A plastic control box stands on the steel cover plate of an oil pump. Its floor has two 19 mm openings, through which nuts on the plate can be reached with a socket. Coolant that creeps along the plate must not get in there; the box is meant to reach IP54.

The box has a recess for a seal on its underside: 25.4 x 56.4 mm with rounded corners, 1.4 mm deep. From the recess's centre, the openings lie on its long centreline at -9.5 and +15.5 mm. The box is screwed down hard, so the recess depth is the fitted gap. The screws stand to one side of the recess, and only 1.6 mm of plastic is left above it, so the seal must not push the floor up.

The seal has to stay in place while the box is turned over and fitted. Expect oil mist and 10 to 40 C. 4,000 a year.

The thin floor rules out solid rubber, which would push it up where no screw holds it down. Closed-cell nitrile foam yields under little force, keeps water out and stands the oil.

I choose 2 mm sheet for the 1.4 mm gap. That squeezes it by 30%, enough to follow a painted plate. The sheet is self-adhesive on one side, so the gasket stays in its recess when the box is turned over.

The outline is 25 x 56 mm with 3 mm corners, 0.2 mm smaller than the recess on each side so that it drops in. The two 19 mm holes match the openings and leave the socket its full room. The narrowest webs, beside the holes and at one end, are 3 mm, which a steel-rule die still cuts cleanly; between the holes there are 6 mm.

The model, in FreeCAD:

```python
"""Floor gasket. The origin is the middle of the control box's underside; the recess's centre lies at (-39.5, -22), its length along y."""

import FreeCAD as App
import Part
from FreeCAD import Vector

BOX = (-54.5, -3.5)
FOAM_T = 2
FLOOR_HOLE, FLOOR_GASKET, FLOOR_GASKET_AT = 19, (25, 56, 3), (-39.5, -22)  # the holes pass a 13 mm socket
EARTH = (-94, -10)
FLOAT_AT = (-94, -35)
FLOOR_HOLES = [(x - BOX[0], y - BOX[1]) for x, y in (FLOAT_AT, EARTH)]

width, length, radius = FLOOR_GASKET
corner = Vector(FLOOR_GASKET_AT[0] - width / 2, FLOOR_GASKET_AT[1] - length / 2, 0)
gasket = Part.makeBox(width, length, FOAM_T, corner)
gasket = gasket.makeFillet(radius, [e for e in gasket.Edges if e.BoundBox.ZLength > FOAM_T / 2])
for x, y in FLOOR_HOLES:
    gasket = gasket.cut(Part.makeCylinder(FLOOR_HOLE / 2, FOAM_T + 2, Vector(x, y, -1)))

result = gasket
Part.show(result)
```
